Needed: the output member of a planetary gearbox, 300 a year. It takes 42 N m peak at 600 rpm, and 500 N sideways at 15 mm. Distances are from the gearbox's mounting face, plus being outward.

- Three planets, 23.2 mm across, middle at -51.6 mm, axes on an 18 mm radius. With washers each is 13 mm wide. They turn on hardened pins, 8 m6 x 22.
- A 16 mm sun gear enters from behind, to -45 mm.
- Two angular contact bearings with 25 mm bore fill -34.5 to -10.5 mm, followed by a 1 mm shim and a circlip.
- A rubber seal for a 25 mm shaft, -7.5 to -0.5 mm.
- A 16 mm coupling bore with a 5 x 5 x 20 key, middle at +18 mm; the shaft may stand out 35 mm.

The room for the planets' end is 56 mm across, from -62 to -38 mm. Lost motion must stay low.

A joint between carrier and shaft could slip or add play, so they are one piece, turned from 42CrMo4, hardened under the seal and ground on its seats. At the keyway about 13 mm of core is left, with 97 MPa of shear at 42 N m.

The carrier is 52 mm across and 23 mm long. Three windows are milled in from the side, 13.2 mm wide along the axis for 0.2 mm of end play. Their corners have a 3.2 mm radius, so they are 30.4 mm across to leave 24 mm straight for the 23.2 mm planets.

Each pin carries 42/(3 × 0.018) = 780 N and is held at both ends, in cheeks 3.3 and 6.5 mm thick. Its hole is 0.025 mm tight, with a floor as a stop and a 3 mm vent through which it can be driven out. A 22 mm bore lets the sun in. Fillets of 1.5 mm ease the roots of carrier and shaft end.

CAD program (CadQuery, mm):

```python
"""Carrier shaft.

z = 0 is the carrier's rear face, 61.5 mm behind the gearbox's mounting face, and z rises outward.
CARRIER_AT, OUT_BEARING_AT, KEY_AT and OUT_FACE_AT count from the motor's mounting face; the gearbox's own lies at OUT_FACE_AT = 112.
"""

import math
import cadquery as cq

LEAD_IN = 0.5  # chamfer of bores, spigots and shaft ends
SEAT_GRIP = 0.01  # bearing seats on the shafts, k5
PIN_OVER = 0.01
PIN_GRIP = 0.025
SLIP_PLAY = 0.02  # off a shaft that is clamped
UNDERCUT_R, UNDERCUT_DEPTH = 0.5, 0.25  # run-out for the grinding wheel at a shoulder
BEARINGS = {6003: (17, 35, 10), 6004: (20, 42, 12), 6805: (25, 37, 7), 7005: (25, 47, 12)}  # bore, outside, width
SHAFT_CLIP_GROOVE, SHAFT_CLIP_T, SHAFT_CLIP_SLOT = 23.9, 1.2, 1.3  # DIN 471 for 25
ADAPTER_T = 6.5
IN_FLANGE_T, IN_NECK_L, JOINT_T = 6, 23, 7
BLOCK_L = 27.5
OUT_NECK_L = 28.5
OUT_FLANGE_T = 6.5
IN_L = IN_FLANGE_T + IN_NECK_L + JOINT_T
BLOCK_END = JOINT_T + BLOCK_L
OUT_FLANGE_AT = BLOCK_END + OUT_NECK_L
OUT_L = OUT_FLANGE_AT + OUT_FLANGE_T
JOINT_AT = ADAPTER_T + IN_L
MODULE = 0.8
SUN_TEETH, PLANET_TEETH, PLANETS = 18, 27, 3
ORBIT = MODULE * (SUN_TEETH + PLANET_TEETH) / 2
PLANET_W = 12
THRUST_T = 1.2
PLANET_END_PLAY = 0.2
THRUST_SINK = 0.7
PIN_D = 8
CARRIER_AT, CARRIER_D, CARRIER_L, CARRIER_CHEEK_T = 50.5, 52, 23, 3.3
CARRIER_BORE, CARRIER_BORE_L, WINDOW_W, WINDOW_R, WINDOW_FLOOR = 22, 18, 30.4, 3.2, 5
CARRIER_SHOULDER_D = 29
PIN_L, PIN_LEAD_IN, PIN_VENT = 22, 0.3, 3  # a planet's pin stops on its hole's floor, and is driven out through the vent
OUT_BORE, _, OUT_W = BEARINGS[7005]
OUT_BEARING_AT = 77.5
SHIM_T = 1
SEAL_LAND_OUT = 1
OUT_SHAFT_D, OUT_SHAFT_L = 16, 30
KEY_W = 5
KEY_L = 20
KEY_AT = 130
KEY_FLOOR = 5
PIN_HOLE = PIN_D + PIN_OVER - PIN_GRIP
WINDOW_H = PLANET_W + 2 * (THRUST_T - THRUST_SINK) + PLANET_END_PLAY
OUT_BEARING_END = OUT_BEARING_AT + 2 * OUT_W
OUT_FACE_AT = JOINT_AT + OUT_L

ROOT_R = 1.5  # fillet where a shoulder meets its shaft
CARRIER_R, BORE_R, SHOULDER_R = CARRIER_D / 2, CARRIER_BORE / 2, CARRIER_SHOULDER_D / 2
SEAT_R = (OUT_BORE + SEAT_GRIP) / 2
SHAFT_R = (OUT_SHAFT_D - SLIP_PLAY) / 2
SEAT_START = OUT_BEARING_AT - CARRIER_AT
SEAT_END = OUT_FACE_AT + SEAL_LAND_OUT - CARRIER_AT
SHAFT_END = OUT_FACE_AT + OUT_SHAFT_L - CARRIER_AT
GROOVE_R = SHAFT_CLIP_GROOVE / 2
GROOVE_AT = OUT_BEARING_END + SHIM_T + SHAFT_CLIP_T - SHAFT_CLIP_SLOT - CARRIER_AT
UNDERCUT_AT = SEAT_START + UNDERCUT_R
UNDERCUT_HALF = math.sqrt(UNDERCUT_R**2 - (UNDERCUT_R - UNDERCUT_DEPTH) ** 2)  # half its width at the seat's surface

# The turned blank
carrier = (
    cq.Workplane("XZ")
    .moveTo(0, CARRIER_BORE_L)
    .lineTo(BORE_R, CARRIER_BORE_L)
    .lineTo(BORE_R, LEAD_IN)
    .lineTo(BORE_R + LEAD_IN, 0)
    .lineTo(CARRIER_R - LEAD_IN, 0)
    .lineTo(CARRIER_R, LEAD_IN)
    .lineTo(CARRIER_R, CARRIER_L - LEAD_IN)
    .lineTo(CARRIER_R - LEAD_IN, CARRIER_L)
    .lineTo(SHOULDER_R + ROOT_R, CARRIER_L)
    .tangentArcPoint((-ROOT_R, ROOT_R))
    .lineTo(SHOULDER_R, SEAT_START)
    .lineTo(SEAT_R, SEAT_START)
    .lineTo(SEAT_R, UNDERCUT_AT - UNDERCUT_HALF)
    .threePointArc((SEAT_R - UNDERCUT_DEPTH, UNDERCUT_AT), (SEAT_R, UNDERCUT_AT + UNDERCUT_HALF))
    .lineTo(SEAT_R, GROOVE_AT)
    .lineTo(GROOVE_R, GROOVE_AT)
    .lineTo(GROOVE_R, GROOVE_AT + SHAFT_CLIP_SLOT)
    .lineTo(SEAT_R, GROOVE_AT + SHAFT_CLIP_SLOT)
    .lineTo(SEAT_R, SEAT_END - LEAD_IN)
    .lineTo(SEAT_R - LEAD_IN, SEAT_END)
    .lineTo(SHAFT_R + ROOT_R, SEAT_END)
    .tangentArcPoint((-ROOT_R, ROOT_R))
    .lineTo(SHAFT_R, SHAFT_END - LEAD_IN)
    .lineTo(SHAFT_R - LEAD_IN, SHAFT_END)
    .lineTo(0, SHAFT_END)
    .close()
    .revolve(360, (0, 0, 0), (0, 1, 0))
)

# Planet windows
PLANET_ANGLES = [360 * k / PLANETS for k in range(PLANETS)]
window = (
    cq.Workplane("XY")
    .box(CARRIER_D / 2, WINDOW_W, WINDOW_H, centered=(False, True, False))
    .edges("|X")
    .fillet(WINDOW_R)
    .translate((WINDOW_FLOOR, 0, CARRIER_CHEEK_T))
)
for angle in PLANET_ANGLES:
    carrier = carrier.cut(window.rotate((0, 0, 0), (0, 0, 1), angle))

# Pin holes and their vents, from the rear face
carrier = (
    carrier.copyWorkplane(cq.Workplane("YX"))
    .polarArray(ORBIT, 90, 360, PLANETS)
    .cskHole(PIN_HOLE, PIN_D + 2 * PIN_LEAD_IN, 90, PIN_L)
    .polarArray(ORBIT, 90, 360, PLANETS)
    .hole(PIN_VENT, CARRIER_L)
)

# Keyway
keyway = (
    cq.Workplane("YZ", origin=(KEY_FLOOR, 0, KEY_AT - CARRIER_AT))
    .slot2D(KEY_L, KEY_W, 90)
    .extrude(KEY_W)
)
carrier = carrier.cut(keyway)

result = carrier
```
